This is the left flank of a toy animal, lit from inside by a lamp 10.9 mm from the body's middle plane. Distances are x outward from that plane, y rearward from the hip axis, z up from the floor. The drive case's side lies at x 9.3 and is 1.5 mm thick. It has windows 4.4 mm wide at y -26.5 and 14, from z 38.1 to 40.35, and a 2.75 mm hole at y 13, z 52. A cell bay reaches x 16.4, with its roof at z 35.8, from y -38 to 21; its door below must stay free. The hind leg's 7 mm journal slides between z 32.5 and 38.5 at y 0, and the shell guides it. The leg itself moves from x 24.7 outward, and pulling it off draws on the shell with 25 N. The head covers the flank's top forward of y -10, and a separate chest fills the front, back to y -30 and up to z 44. At the middle plane the right flank meets this one; there a tail arm 4 mm wide swings up 20 degrees about y 20, z 46, and the boss for the door's screw reaches x 3.6, y 27.2 and z 24. 100,000 a year, indoors.

The flank has to glow, guide a leg and hold on when that leg is pulled. Clear polycarbonate does all three: it passes the light and is tough enough for snap hooks. The wall is 1.6 mm.

Round the hip, a collar inside the wall makes the slot about 5 mm deep and 7.25 mm wide, with 0.8 mm to spare beyond each end of the stroke. The shell ends at x 24.3, clear of the leg.

Two hooks enter the case's windows. Their catches are square, because a sloping one would let go under the leg's pull; the rear hook takes about 25 x 26.5 / 40.5 = 16 N. An opening in the flank over each hook lets a blade of the mould form the catch, so no slide is needed, and a pin through it frees the hook.

A 2.6 mm peg locates the rear. Alone it would let the shell sink about it and slip off the front hook, so a bracket also rests on the roof of the cell bay.

The part in CadQuery (millimetres):

```python
"""Left torso shell. x and z are as in the brief, but y is 43 more: the hip axis lies at y 43."""

import math
import cadquery as cq

WALL, THIN, RIB = 1.6, 1.5, 1.1
DRAFT = 1
PLAY = 0.25  # on the diameter of a moulded pivot
PEG_D = 2.6
CRANK, THROW = (43, 47), 3
HIP_ROD = 11.5  # crank pin to hip: 15 degrees each way
CRANK_PIN = (CRANK[0], CRANK[1] - THROW)
HIP = (CRANK_PIN[0], CRANK_PIN[1] - HIP_ROD)
TORSO = [(-23.3, -2, 2, 38.5, 43.5, 41, 2, 2), (-22.4, -6, 6, 31.5, 50, 41, 2.4, 2.2), (-20, -11.2, 11.2, 25.5, 55, 41, 3, 2.5), (-14, -17.4, 17.4, 21.5, 59, 40.5, 3.6, 2.6), (-4, -21.5, 21.5, 20, 62, 40, 3.8, 2.6),
         (10, -23.3, 23.3, 18.5, 64, 40, 3.9, 2.6), (28, -24, 24, 17.7, 65.5, 39, 3.9, 2.7), (45, -24, 24, 17.7, 64.5, 38, 3.8, 2.7), (56, -22.5, 22.5, 18, 62.5, 35, 3.5, 2.4), (64, -19, 19, 19.6, 58.5, 34, 3, 2.2),
         (71, -12.5, 12.5, 23.5, 52, 35, 2.5, 2.1), (74.5, -6, 6, 30, 45, 37, 2, 2), (75.5, -1.5, 1.5, 36, 40, 38, 2, 2)]
COLLAR = [(-30, 47), (-5, 48.5), (3, 57), (25, 61), (33, 63), (34, 75), (-30, 75)]  # what the head covers
COLLAR_LAND = [(16.6, 0), (16.4, 12), (15.3, 25), (13.8, 29), (11.4, 33), (7, 33), (7, 0)]  # (x, y): it blunts the collar's inner edge to 0.5, clear of the case
ARCH = [(-30, 38), (-20, 39), (-11.5, 43.3, 9), (3, 36.5, 20), (10, 28, 15), (12.5, 10), (-30, 10)]
HOOKS, HOOK_WIDE, HOOK_THICK = [(16.5, 39), (57, 39)], 4.4, 1.3
SHELL_PEG = (56, 52)
SHELL_DIMPLES = [(1.2, 41.5, 3.8, 21.6), (11.4, 43.1, 3, 22.7)]  # (y, z, diameter, x of the floor)
SHELL_RIB, SHELL_RIB_X = (19.8, 33.5, 45), 20.2  # (y, foot, top) and edge of an upright rib inside the flank
SHELL_SEAT, SHELL_SEAT_X = (27, 35.7, 3), (13, 14.8, 17)  # (y, underside, height), and x of tip, lead-in and heel, of a bracket behind the haunch
HIP_RIM_AT, HIP_RIM, HIP_RIM_X = (43, 36), (10.3, 13.5, 1.4), 24.3  # half axes and width of the bead that arches round the haunch
SPRUE_AT, SPRUE_PAD_D = (36.3, 40), 4.4  # a pad behind the haunch, on which the sprue is cut off
HIP_LEVER_X = 16.7
HIP_JOURNAL_D = 7
CASE_X = 9.3
BAY_X = 16.4
BAY_Y = (5, 64)
TAIL_ARM = (4, 5.6)
DOOR_SCREW_Y = 66.9
NUT_Z = 20.8
LENGTHWISE = cq.Location(cq.Plane((0, 0, 0), (-1, 0, 0), (0, 1, 0)))
CROSSWISE = cq.Location(cq.Plane.named("YZ"))


def tan(degrees):
    return math.tan(math.radians(degrees))


def polar(radius, degrees, centre=(0, 0)):
    return centre[0] + radius * math.cos(math.radians(degrees)), centre[1] + radius * math.sin(math.radians(degrees))


def bearing(a, b):
    return math.degrees(math.atan2(b[1] - a[1], b[0] - a[0]))


CASE_IN = CASE_X - THIN


def totals(steps):
    """The distance run at the start and after each step."""
    run = [0]
    for step in steps:
        run.append(run[-1] + step)
    return run


def passed(run, s):
    """How many of the rising values in run lie at or before s."""
    return sum(1 for value in run if value <= s)


def smooth(rows, count=240):
    """Many rows at even steps, on curves that pass through the given ones and never overshoot them."""
    steps = [math.hypot(b[0] - a[0], max(abs(v - u) for u, v in zip(a[1:5], b[1:5]))) for a, b in zip(rows, rows[1:])]
    rates = [[(v - u) / h for u, v in zip(a, b)] for a, b, h in zip(rows, rows[1:], steps)]
    slopes = [rates[0], *([2 * p * q / (p + q) if p * q > 0 else 0 for p, q in zip(a, b)] for a, b in zip(rates, rates[1:])), rates[-1]]
    run, out = totals(steps), []
    for i in range(count + 1):
        s = run[-1] * i / count
        k = min(passed(run, s), len(steps)) - 1
        t, h = (s - run[k]) / steps[k], steps[k]
        out.append([(1 + 2 * t) * (1 - t) ** 2 * a + t * (1 - t) ** 2 * h * p + t * t * (3 - 2 * t) * b + t * t * (t - 1) * h * q
                    for a, b, p, q in zip(rows[k], rows[k + 1], slopes[k], slopes[k + 1])])
    return out


def inset(fine, at, wall):
    """The row at this place, moved in by one wall (out, if the wall is negative)."""
    k = max(1, min(passed([r[0] for r in fine], at), len(fine) - 1))
    t = max(0, min(1, (at - fine[k - 1][0]) / (fine[k][0] - fine[k - 1][0])))
    row = [at, *(a + (b - a) * t for a, b in zip(fine[k - 1][1:], fine[k][1:]))]
    near = [(r, math.copysign(math.sqrt(wall ** 2 - (r[0] - at) ** 2), wall)) for r in (*fine, row) if abs(r[0] - at) <= abs(wall)]
    first, last = (max, min) if wall > 0 else (min, max)
    for i in (1, 3):
        row[i:i + 2] = first(r[i] + d for r, d in near), last(r[i + 1] - d for r, d in near)
    row[5] = max(row[3] + 0.25 * (row[4] - row[3]), min(row[5], row[4] - 0.25 * (row[4] - row[3])))
    return row


def half_round(row, side, lean, count):
    """Points at even steps on one side of a section, from its low end to its high end."""
    at, one, other, low, high, mid, below, above = row
    wide, fine = other if side > 0 else one, []
    for k in range(201):
        turn = math.pi * (k / 200 - 0.5)
        reach, power = (mid - low, below) if turn < 0 else (high - mid, above)
        out = abs(math.cos(turn)) ** (2 / power) if 0 < k < 200 else 0
        fine.append(cq.Vector(wide * out, mid + math.copysign(abs(math.sin(turn)) ** (2 / power), turn) * (reach - lean * abs(wide) * out), at))
    run = totals((b - a).Length for a, b in zip(fine, fine[1:]))
    spots = [(passed(run, s) - 1, s) for s in (run[-1] * k / count for k in range(1, count))]
    return [fine[0], *(fine[i] + (fine[i + 1] - fine[i]) * ((s - run[i]) / (run[i + 1] - run[i])) for i, s in spots), fine[-1]]


def section(row, draft, count=12):
    """A full oval. It leans in from the plane between its two sides, where its mould parts."""
    edges = []
    for side in (1, -1):
        points = half_round(row, side, tan(draft), count)
        ways = [cq.Vector(way, tan(draft) * side, 0).normalized() * (points[1] - points[0]).Length for way in (side, -side)]
        edges.append(cq.Edge.makeSpline(points[::side], tangents=ways, parameters=list(range(count + 1)), scale=False))
    return cq.Wire.assembleEdges(edges)


def skin(rows, wall=0.0, draft=0.0, count=20):
    """A smooth solid through rows. With a wall: the room inside it, which ends one wall short of each end."""
    fine, (start, end) = smooth(rows), (rows[0][0], rows[-1][0])
    first, last = start + wall, end - wall
    places = [first + (r[0] - start) * (last - first) / (end - start) for r in smooth(rows, count)]
    return cq.Solid.makeLoft([section(inset(fine, at, wall), draft).moved(LENGTHWISE) for at in places])


def outline(corners, grow=0.0):
    """A polygon of corners (a, b) or (a, b, radius), grown all round."""
    points = [cq.Vector(c[0], c[1], 0) for c in corners]
    hand = math.copysign(1, sum(a.cross(b).z for a, b in zip(points, points[1:] + points[:1])))
    bends = []
    for k, corner in enumerate(corners):
        a, b = (points[k] - points[k - 1]).normalized(), (points[(k + 1) % len(points)] - points[k]).normalized()
        tip = points[k] + (a + b).cross(cq.Vector(0, 0, hand)) * (grow / (1 + a.dot(b)))
        radius = max(corner[2] + grow * math.copysign(1, a.cross(b).z * hand), 0.2) if len(corner) > 2 else 0
        half = math.acos(a.dot(b)) / 2
        bends.append((tip - a * (radius * math.tan(half)), tip + (b - a).normalized() * (radius / math.cos(half) - radius), tip + b * (radius * math.tan(half)), radius))
    edges = []
    for bend, after in zip(bends, bends[1:] + bends[:1]):
        if bend[3]:
            edges.append(cq.Edge.makeThreePointArc(*bend[:3]))
        edges.append(cq.Edge.makeLine(bend[2], after[0]))
    return cq.Wire.assembleEdges(edges)


def rect(a, b):
    return [(a[0], b[0]), (a[1], b[0]), (a[1], b[1]), (a[0], b[1])]


def span(middle, size):
    return middle - size / 2, middle + size / 2


def prism(corners, start, end, draft=0.0, grow=0.0):
    """A crosswise outline, true at start, that narrows by the draft on its way to end."""
    ends = (start, grow), (end, grow - tan(draft) * abs(end - start))
    return cq.Solid.makeLoft([outline(corners, size).moved(CROSSWISE * cq.Location(cq.Vector(0, 0, at))) for at, size in ends], True)


def bar(xs, ys, zs, draft=0.0):
    """A block. Along x its sizes run from root to tip: it is true at the tip, and thicker toward the root."""
    root, tip = xs
    return prism(rect(sorted(ys), sorted(zs)), tip, root, -draft)


def stud(at, root, tip, d, draft):
    """A round peg, boss or hole that lies crosswise at (y, z): d at its tip, thicker toward the root."""
    long = abs(tip - root)
    return cq.Solid.makeCone(d / 2 + tan(draft) * long, d / 2, long, cq.Vector(root, *at), cq.Vector(tip - root, 0, 0))


def peg(at, root, tip, d, lead=0.4):
    """A straight peg with a chamfered tip."""
    profile = [(root, 0), (root, d / 2), (tip + lead, d / 2), (tip, d / 2 - lead * 0.7), (tip, 0)]
    return cq.Workplane("XY", origin=(0, *at)).polyline(profile).close().revolve(360, (0, 0, 0), (1, 0, 0))


def torso_skin(wall=0.0):
    return skin(TORSO, wall, draft=1.5, count=30)


def slot(a, b, width):
    """The corners of a slot with round ends about a and b."""
    way = bearing(a, b)
    return [(*polar(width / math.sqrt(2), way + turn, end), width / 2 - 0.05) for end, turn in ((a, 135), (a, 225), (b, -45), (b, 45))]


HIP_SLOT = slot((HIP[0], HIP[1] - 0.7), (HIP[0], HIP[1] + 2 * THROW + 0.7), HIP_JOURNAL_D + PLAY)
HIP_GUIDE_X = HIP_LEVER_X + 2.2


def hook_window(y, z):
    """The way of the steel that forms a hook's catch."""
    return prism(rect(span(y, HOOK_WIDE), (z + HOOK_THICK, z + HOOK_THICK + 1.6)), CASE_IN - 0.05, 30, -0.6)


def shell_windows():
    """Openings of a torso shell that widen outward: under the head, round the chest, for the hip, and over the hooks."""
    return [prism(COLLAR, -1, 30, -3, -0.3), prism(ARCH, -1, 30, -3, -1), prism(HIP_SLOT, HIP_GUIDE_X, 30, -0.6), *(hook_window(*at) for at in HOOKS)]


def shell_notches():
    """Openings toward the seam: for the cell bay, the door's screw and the tail"""
    return [bar((-1, BAY_X + 0.3), (0, BAY_Y[1] + 0.1), (0, 30), 2), bar((-1, 4.2), (60, DOOR_SCREW_Y + 3.6), (0, NUT_Z + 3.6), 2), bar((-1, TAIL_ARM[0] / 2 + 0.4), (64, 85), (43.4, 54.2))]


def hook(y, z):
    """Its square catch bears the pull of a leg; a pin through its window lets it go."""
    tip = CASE_IN - 2.2
    side = [(26, z - 0.35), (tip, z + 0.05), (tip, z + HOOK_THICK - 0.4), (CASE_IN - 0.45, z + HOOK_THICK + 0.6), (CASE_IN - 0.05, z + HOOK_THICK + 0.6), (CASE_IN - 0.05, z + HOOK_THICK), (26, z + HOOK_THICK - 18.25 * tan(0.6))]
    return (
        cq.Workplane("XZ", origin=(0, y, 0)).polyline(side).close().extrude(5, both=True)
        .intersect(bar((26, tip), span(y, HOOK_WIDE - 0.5), (z - 3, z + 5), 0.6))
    )


def shell_seat():
    """It rests on the roof of the cell bay, so that the shell can't sink about its peg and slip off its front hook."""
    (y, z, high), (tip, lead, heel) = SHELL_SEAT, SHELL_SEAT_X
    side = [(26, z - 1.5 * high), (heel, z - 0.03), (lead, z), (tip, z + 1), (tip, z + high), (26, z + 1.5 * high)]
    return (
        cq.Workplane("XZ", origin=(0, y, 0)).polyline(side).close().extrude(5, both=True)
        .intersect(bar((26, tip), span(y, RIB), (z - 10, z + 10), 0.55))
    )


def hip_rim():
    wide, high, bead = HIP_RIM
    deep = 7

    def oval(way):
        tip, root = way * bead / 2, way * (bead / 2 + deep * tan(DRAFT))
        return (
            cq.Workplane("YZ", origin=(HIP_RIM_X, *HIP_RIM_AT))
            .ellipse(wide + tip, high + tip)
            .workplane(offset=-deep)
            .ellipse(wide + root, high + root)
            .loft(ruled=True)
        )

    return oval(1).cut(oval(-1)).intersect(bar((0, HIP_RIM_X + 1), (0, 80), (HIP[1] - 2.5, 80), DRAFT))


def make_left_torso_shell():
    half = bar((0, 40), (-40, 90), (0, 80))
    rolled = prism(ARCH[:-2] + [(12, 23), (-30, 23)], 0, 30, 1, 1.9)
    shell = (
        cq.Workplane(obj=torso_skin())
        .intersect(half)
        .union(cq.Workplane(obj=torso_skin(-0.5)).intersect(rolled))  # the rolled edge of collar and arch
        .union(hip_rim())
        .union(stud(SPRUE_AT, HIP_RIM_X - 1, HIP_RIM_X, SPRUE_PAD_D, 5))
        .cut(torso_skin(WALL))
    )

    # Bosses and ribs, trimmed where they run into the wall.
    guide = prism(HIP_SLOT, HIP_GUIDE_X, 26, -DRAFT, 1.2)
    rib = bar((26, SHELL_RIB_X), span(SHELL_RIB[0], RIB), SHELL_RIB[1:], DRAFT)
    room = cq.Workplane(obj=torso_skin(WALL / 2))
    for feature in [guide, rib, shell_seat(), stud(SHELL_PEG, 26, CASE_X + 0.05, 4, 0.6), *(hook(*at) for at in HOOKS)]:
        shell = shell.union(room.intersect(feature))
    shell = shell.union(peg(SHELL_PEG, CASE_X + 1, CASE_IN - 0.3, PEG_D))

    for opening in shell_windows() + shell_notches():
        shell = shell.cut(opening)
    shell = shell.cut(cq.Workplane("XY", origin=(0, 0, 54)).polyline(COLLAR_LAND).close().extrude(16))
    for y, z, d, floor in SHELL_DIMPLES:
        shell = shell.cut(stud((y, z), 26, floor, d, 5))
    return shell


result = make_left_torso_shell()
```
